- The face half of a robot's head shell. Datum: the head's centre.
- Rear half: meets it on the vertical plane through the centre. Its outline is a 132 mm radius ball, drawn out below into a chin 110 mm across, 130 mm under the centre.
- Neck: a 96 mm collar slides up into the chin for service.
- Ears: round caps with a 110 mm base, seated 120 mm to each side.
- Crown: a 10 mm pin comes up through the top, on the joint.
- Eyes: a lit board, 144 x 90 mm, centred 24 mm below the centre, seen through a dark pane bonded inside.
- Load: its own weight and touches.
- 200 a year. Tooling must be cheap.

A large, thin, smooth shell at 200 a year suits vacuum forming: one simple tool, 6 mm ABS sheet, then trimming and silver paint. The half's skin has about twice the area of its opening, so the sheet thins to the 3 mm drawn, on average. The tool is male, which keeps the inside to size for the collar and the pane. The joint lies at the ball's widest section, so the half opens toward its rim and leaves the tool without undercuts.

The sides are trimmed flat just inside 120 mm. That cut through a 132 mm ball leaves a round edge about 110 mm across, which the ears' bases cover.

The eye window is routed, 158 x 102 mm, so it shows all of the lit board but the tips of its two upper corners. Its top and bottom edges bow by 6 mm, and 11 mm corners suit the cutter.

At the foot, the inside is 99 mm across. That leaves 1.4 mm round the neck collar, enough to slide it up. Half of a 10.5 mm hole at the top takes the crown's pin.

CAD program (CadQuery, mm):

```python
"""Head front. It faces -y; z is the height over the floor, so the head's centre lies at (0, 0, 1062)."""

import math
import cadquery as cq

WALL = 3
SEAM = 0.15
HEAD_Z, HEAD_R, HEAD_FOOT = 1062, 132, 932
CHIN_ANGLE, CHIN_R = 25, 178  # below this latitude the ball is drawn out into the chin
EAR_X = 120
VISOR_W = 158
VISOR_H = 102
VISOR_Z = 1036
VISOR_BOW = 6
VISOR_CORNER = 11
CROWN_HOLE = 10.5
FAR = 400


def head_body(inset=0):
    r, angle = HEAD_R - inset, math.radians(CHIN_ANGLE)
    centre_x, centre_y = (HEAD_R - CHIN_R) * math.cos(angle), (CHIN_R - HEAD_R) * math.sin(angle)
    foot = HEAD_FOOT - HEAD_Z - min(inset, WALL)
    foot_r = centre_x + math.sqrt((CHIN_R - inset) ** 2 - (foot - centre_y) ** 2)
    middle = math.radians((90 - CHIN_ANGLE) / 2)
    return (
        cq.Workplane("YZ", origin=(0, 0, HEAD_Z))
        .moveTo(0, r)
        .threePointArc(
            (r * math.cos(middle), r * math.sin(middle)),
            (r * math.cos(angle), -r * math.sin(angle)),
        )
        .tangentArcPoint((foot_r, foot), relative=False)
        .lineTo(0, foot)
        .close()
        .revolve(360, (0, 0), (0, 1))
    )


def visor_window():
    """The window's outline in the front view: a rectangle with bowed edges and round corners."""
    x, z = VISOR_W / 2, VISOR_H / 2
    return (
        cq.Workplane("XZ", origin=(0, 0, VISOR_Z))
        .moveTo(-x, z - VISOR_BOW)
        .threePointArc((0, z), (x, z - VISOR_BOW))
        .lineTo(x, VISOR_BOW - z)
        .threePointArc((0, -z), (-x, VISOR_BOW - z))
        .close()
        .extrude(FAR)
        .edges("|Y")
        .fillet(VISOR_CORNER)
    )


room = (
    cq.Workplane("XZ", origin=(0, -SEAM, HEAD_Z))
    .rect(2 * (EAR_X - SEAM), FAR)
    .extrude(FAR)
)
crown_hole = (
    cq.Workplane("XY", origin=(0, 0, HEAD_Z + HEAD_R - 10))
    .circle(CROWN_HOLE / 2)
    .extrude(20)
)

result = (
    head_body()
    .intersect(room)
    .cut(head_body(WALL))
    .cut(crown_hole)
    .cut(visor_window())
)
```
